Loose cable and a turning tyre sit side by side in our robot's base, and something has to stand between them. Twenty a year.

Take the flat steel seat as height 0 and the line of its two M5 screws as x = 0, outboard positive. The screws are 34 mm apart, driven from above, with 8.5 mm heads. The seat runs from x = −29 to +9. The tyre's inner side is at x = +15. The wheel is 125 mm in diameter, its centre 35.5 mm below the seat and midway between the screws. Leads hang inboard of it, up to 35 mm high within 35 mm of the middle, and about 18 mm high further out.

The only load is a hand knocking it during service, say 20 N. It must never touch the tyre.

The tyre's top is at 62.5 − 35.5 = 27 mm, and the leads hang as high as 35 mm. An upright 42 mm high covers both. One bend gives it a foot under the two screws, so it is a laser-cut angle in 2 mm mild steel, zinc-plated.

The upright's outer face is at x = +11, which leaves 4 mm to the tyre and keeps the bend clear of the screw heads. The guard is 104 mm wide, because the tyre drops below the seat only at 51 mm from the middle. A guard 76 mm wide would leave 13 mm of tyre at each end open to a loose lead: at its ends the tyre still stands 14 mm above the seat, only 4 mm lower than the leads there.

A 20 N knock at the top edge gives about 0.8 N m at the bend, or 12 MPa on 104 × 2 mm, so it springs back. The top corners are rounded to 6 mm, because hands and cables pass there.

CAD program (CadQuery, mm):

```python
"""Wheel guard. Keeps the leads off the tyre.

The seat is z = 0, as in the brief; the line of the two screws, the brief's x = 0, lies at x = 87 here.
"""

import cadquery as cq

CLEAR = {2: 2.4, 3: 3.4, 4: 4.5, 5: 5.5, 6: 6.6, 8: 9}
THIN_T = 2
BLOCK_SCREW = (87, 17)
DECK_REACH = 96
GUARD_X, GUARD_W, GUARD_H = 98, 104, 42

SCREW_X, SCREW_Y = BLOCK_SCREW

guard = (
    cq.Workplane("XZ")
    .moveTo(2 * SCREW_X - DECK_REACH, 0)
    .lineTo(GUARD_X - 2 * THIN_T, 0)
    .tangentArcPoint((GUARD_X, 2 * THIN_T), relative=False)
    .lineTo(GUARD_X, GUARD_H)
    .lineTo(GUARD_X - THIN_T, GUARD_H)
    .lineTo(GUARD_X - THIN_T, 2 * THIN_T)
    .tangentArcPoint((GUARD_X - 2 * THIN_T, THIN_T), relative=False)
    .lineTo(2 * SCREW_X - DECK_REACH, THIN_T)
    .close()
    .extrude(GUARD_W / 2, both=True)
    .edges("|X").edges(">Z").fillet(6)
    .copyWorkplane(cq.Workplane("XY", origin=(0, 0, THIN_T)))
    .pushPoints([(SCREW_X, SCREW_Y), (SCREW_X, -SCREW_Y)])
    .hole(CLEAR[5])
)

result = guard
```
